Design the beam that carries the lower guide rail of a travelling tower. It fits between two sheet walls 1210 mm apart. Measure from the left wall and from the beam's underside. Two posts stand under it at 242 and 505, each with an M8 thread in its upper end. Beyond each wall a 40 mm square post can take screws at heights 20 and 60. The rail runs the full length of the front face at height 20 and is held by M5 screws. A sheet panel is fixed to the same face at height 60. The tower loads the rail with 100 N downward and 80 N rearward, anywhere along it. The beam may give 0.1 mm downward and 1 mm rearward. The posts under it are tall and give way rearward. Thirty a year.

Rail and panel want fixings 40 mm apart on one face. A 40 x 80 slot profile has its slots at exactly those heights, so I use it, anodised and sawn to 1210.

The longest free span is from the post at 505 to the right end, 705 mm. Counting only the four corner tubes, 54 mm² each, the section has 269,000 mm⁴ upright and 50,000 mm⁴ flat. With 100 N in mid-span it sags 100 x 705³ / (48 x 70,000 x 269,000) = 0.04 mm. Rearward I count on the ends alone, and 80 N bends it by 80 x 1210³ / (48 x 70,000 x 50,000) = 0.84 mm at most.

The rail hangs on the front face and tries to twist the beam. Each end therefore has both cores tapped M8, 40 mm apart, so two screws hold it against turning. Two 7 mm holes run down through the full height at 242 and 505. They pass the key to the screws that hold the posts below.

The model, in CadQuery:

```python
"""X beam. It is drawn along z, from the left wall at z = 0; y points up and x rearward, both from the middle of the section, so the underside is at y = -40."""

import cadquery as cq

WIDTH = 1300
BAR, HALF = 40, 20  # slot profile 40 x 40 with 8 mm slots
SLOT_GAP, SLOT_LIP, SLOT_WIDE, SLOT_DEEP, CORE = 8.2, 2.2, 21, 12.2, 6.8
KEY_HOLE = 7  # for the key of the joint screws
CHEEK = 44
WALL = 1
LEFT, RIGHT = CHEEK + WALL, WIDTH - CHEEK - WALL
PARTITION_X = 530
BAY_X = (LEFT + PARTITION_X - WALL) / 2
CROSS_X = (PARTITION_X + HALF, 1120)

across_y = [x - LEFT for x in (BAY_X, CROSS_X[0])]
cells = 2

length = RIGHT - LEFT
cores = [(0, -HALF), (0, HALF)]

# One slot, open toward +x
notch = [(0, SLOT_GAP / 2), (-SLOT_LIP, SLOT_GAP / 2), (-SLOT_LIP, SLOT_WIDE / 2), (4 - SLOT_DEEP, SLOT_WIDE / 2), (-SLOT_DEEP, SLOT_WIDE / 2 - 4)]
notch += [(x, -y) for x, y in notch[::-1]]
slot = cq.Workplane("XY").polyline(notch).close().extrude(length)

part = cq.Workplane("XY").rect(BAR, cells * BAR).extrude(length).edges("|Z").chamfer(1)
for x, y, turn in (
    (HALF, -HALF, 0),
    (HALF, HALF, 0),
    (0, BAR, 90),
    (-HALF, HALF, 180),
    (-HALF, -HALF, 180),
    (0, -BAR, 270),
):
    part = part.cut(slot.rotate((0, 0, 0), (0, 0, 1), turn).translate((x, y, 0)))

# Hollows in the corners and the waist, and the cores
waist = [(6, 12.2), (11, 7.7), (18.2, 7.7)]
right = waist + [(a, -b) for a, b in waist[::-1]]
hollows = (
    cq.Workplane("XY")
    .rarray(30.6, 70.6, 2, 2)
    .rect(6, 6)
    .pushPoints(cores)
    .circle(CORE / 2)
    .polyline(right + [(-a, b) for a, b in right[::-1]])
    .close()
    .extrude(length)
)
part = part.cut(hollows)

# Screw holes in both ends
part = part.cut(cq.Workplane("XY").pushPoints(cores).circle(8 / 2).extrude(22))
part = part.cut(cq.Workplane("XY", origin=(0, 0, length)).pushPoints(cores).circle(8 / 2).extrude(-22))

# Key holes
part = part.cut(
    cq.Workplane("XZ").pushPoints([(0, s) for s in across_y]).circle(KEY_HOLE / 2).extrude(BAR, both=True)
)

result = part
```
